- Drives a grinding tool at 22,990 rpm with 0.054 N m. At the tip: 20 N across, 30 N along either way.
- Positions run from the tip, in mm.
- Tool: ER11 mini collet, ISO 15488, nut M13 x 0.75.
- Bearing pair, bore 10, at 19 to 29; must sit 0.001 to 0.003 tight and is stopped toward the tip. Spacer, bore 10.01, to 130.5. Bearing, bore 10, to 136.5. A nut M10 x 0.75 clamps them all; it ends at 143.5.
- Rotor core, 146.5 to 186.5, bore tapering 1 in 50 from 8.996 at its front. A nut M8 x 0.75, ending at 203.5, draws it on by 0.2 with 4.7 kN.
- Tail bearing, bore 7, at 203.5 to 209.5, with no nut behind it.
- A 6 mm box spanner holds the tail, 160 N across; room to 220.
- All it carries but the tool goes on from the tail.
- 300 a year.

Since bearings and rotor slide on from the tail, the seats step down: a 13 mm nose, 10 mm journals, a 9 mm taper, an M8 thread, a 7 mm journal and a hexagon. The nose's rear shoulder stops the front pair.

The rotor nut pulls on it all the time: 4.7 kN / 36 mm² = 130 MPa in the 6.8 mm groove. Grinding asks less. At a tool change the spanner's twist comes on top: 10 N m would add about 160 MPa of shear there. I choose 31CrMoV9 for wear in the collet seat and on the journals. The shaft is turned on a centre, milled, nitrided with its threads masked, and then ground and balanced.

The front journal is 10.002 mm, to which a pair is matched. Between the bearings the shaft drops to 9.6 mm, so the spacer touches only near its ends and less length needs fine grinding. The tail journal is 7.008 mm, because only its press fit holds that ring. The hexagon is 5.95 mm across flats and 7 mm long.

CAD program (build123d, mm):

```python
"""Shaft."""

from math import radians, tan
from build123d import *

HOUSING_L = 76
SHIELD_L = 18
SPIGOT_L = 3
BLOCK_L = 12
BARREL_L = 65
THREAD_L = 30
PITCH = 0.75
RELIEF, SEAT_RELIEF, UNDERCUT = 1.5, 0.8, 0.2  # width of run-out grooves and of those under bearings, depth of reliefs
THREAD_DEPTH = 0.6  # of a run-out groove
FRONT_BEARING = (10, 19, 5, 2.4)  # 71800 C, a matched pair back to back, which locates the shaft both ways
REAR_BEARING = (10, 22, 6, 3.2)  # 71900 C, its outer ring slides
TAIL_BEARING = (7, 19, 6, 3)  # 607 in the cover, which steadies rotor and spanner; its outer ring slides
CAP_L = 13.5
NOSE_D, NOSE_OUT, NOSE_THREAD = 13, 5.5, 10  # ER11 mini chuck, ISO 15488: M13 x 0.75
ER_MOUTH, ER_ANGLE, ER_BORE, ER_DEPTH = 11, 8, 7.5, 17  # ER11 collet seat
JOURNAL_D, WAIST_D, SPACER_SEAT = FRONT_BEARING[0], 9.6, 6
JOURNAL_FIT = JOURNAL_D + 0.002  # js4; the pair is picked by its marked bore to sit 0.001 to 0.003 tight, as more raises its preload
REAR_FIT = JOURNAL_D + 0.001  # j5, which the warmed front pair slides over
TAIL_D, LEAD_IN = TAIL_BEARING[0], 0.7
TAIL_FIT = TAIL_D + 0.008  # m5, as no nut clamps this ring; backed off, the rotor nut pushes it off
ROTOR_SEAT, TAPER, TAIL_THREAD, TAIL_THREAD_L = 9, 50, 8, 8  # the rotor sits on a taper of 1 in 50, held by a nut M8 x 0.75
SHAFT_L, KEY_AF, KEY_D, KEY_L, CENTRE_D = 218.5, 5.95, 6.8, 7, 3  # hexagon for a 6 mm box spanner
STACK_L = 40
STACK_X = 16
END_RING_L = 2
BLOCK_X = -SHIELD_L - BLOCK_L
QUILL_X = BLOCK_X - THREAD_L - BARREL_L
SHAFT_X = QUILL_X - NOSE_OUT
FRONT_X = QUILL_X + CAP_L
SPACER_X = FRONT_X + 2 * FRONT_BEARING[2]
REAR_X = 0
NUT_X = REAR_X + REAR_BEARING[2]
TAIL_X = HOUSING_L - SPIGOT_L


def groove(d, z0, z1, root):
    """Corners of a square groove in a diameter d."""
    return [(d, z0), (root, z0), (root, z1), (d, z1)]


def half_section(*points):
    """Sketch for a revolve about z, from (diameter, z) corners."""
    with BuildSketch(Plane.XZ) as section:
        Polygon(*[(d / 2, z) for d, z in points], align=None)
    return section.sketch


COLLAR_Z, ROTOR_Z = FRONT_X - SHAFT_X, STACK_X - SHAFT_X
WAIST = (SPACER_X + SPACER_SEAT - SHAFT_X, REAR_X - SPACER_SEAT - SHAFT_X)
NUT_Z, TAIL_Z = NUT_X - SHAFT_X, TAIL_X + TAIL_BEARING[2] - SHAFT_X
NUT_THREAD = (NUT_Z + RELIEF, ROTOR_Z - END_RING_L)
ROTOR_THREAD = (ROTOR_Z + STACK_L, ROTOR_Z + STACK_L + TAIL_THREAD_L)
CONE = [(ROTOR_SEAT - (z - ROTOR_Z) / TAPER, z) for z in (NUT_THREAD[1] + RELIEF, ROTOR_THREAD[0] - RELIEF)]
ER_CONE_L = (ER_MOUTH - ER_BORE) / 2 / tan(radians(ER_ANGLE))
SHAFT_GROOVES = [
    (NOSE_D, NOSE_THREAD, NOSE_THREAD + RELIEF, NOSE_D - 2 * THREAD_DEPTH),
    (JOURNAL_FIT, COLLAR_Z, COLLAR_Z + SEAT_RELIEF, WAIST_D),
    (JOURNAL_D, NUT_Z, NUT_THREAD[0], JOURNAL_D - 2 * THREAD_DEPTH),
    (ROTOR_SEAT, NUT_THREAD[1], CONE[0][1], ROTOR_SEAT - 2 * UNDERCUT),
    (TAIL_THREAD, CONE[1][1], ROTOR_THREAD[0], TAIL_THREAD - 2 * THREAD_DEPTH),
    (TAIL_FIT, ROTOR_THREAD[1], ROTOR_THREAD[1] + RELIEF, KEY_D),
]


def thread_start(d, z):
    return [(d, z - PITCH / 2), (d - PITCH, z)]


nose_run_out, relief, nut_run_out, cone_relief, rotor_run_out, tail_relief = (groove(*g) for g in SHAFT_GROOVES)
with BuildPart() as shaft:
    revolve(half_section(
        (0, ER_DEPTH), (ER_BORE, ER_DEPTH), (ER_BORE, ER_CONE_L), (ER_MOUTH, 0),
        (NOSE_D - 1, 0), (NOSE_D, 0.5), *nose_run_out, (NOSE_D, COLLAR_Z), *relief[1:],
        (JOURNAL_FIT, WAIST[0]), (WAIST_D, WAIST[0] + 1), (WAIST_D, WAIST[1] - 1), (REAR_FIT, WAIST[1]),
        (REAR_FIT, NUT_Z - LEAD_IN), (WAIST_D, NUT_Z), *nut_run_out[1:], *thread_start(JOURNAL_D, NUT_THREAD[1]),
        *cone_relief[1:3], *CONE, *rotor_run_out[1:], *thread_start(TAIL_THREAD, ROTOR_THREAD[1]), *tail_relief[1:],
        (TAIL_FIT, TAIL_Z), (KEY_D, TAIL_Z + LEAD_IN), (KEY_D, SHAFT_L - 0.5), (KEY_D - 1, SHAFT_L),
        (CENTRE_D, SHAFT_L), (0, SHAFT_L - CENTRE_D / 2 / tan(radians(30))),
    ), Axis.Z)
    with BuildSketch(Plane.XY.offset(SHAFT_L)):
        Circle(KEY_D)
        RegularPolygon(KEY_AF / 2, 6, major_radius=False, mode=Mode.SUBTRACT)
    extrude(amount=-KEY_L, mode=Mode.SUBTRACT)

result = shaft.part
```
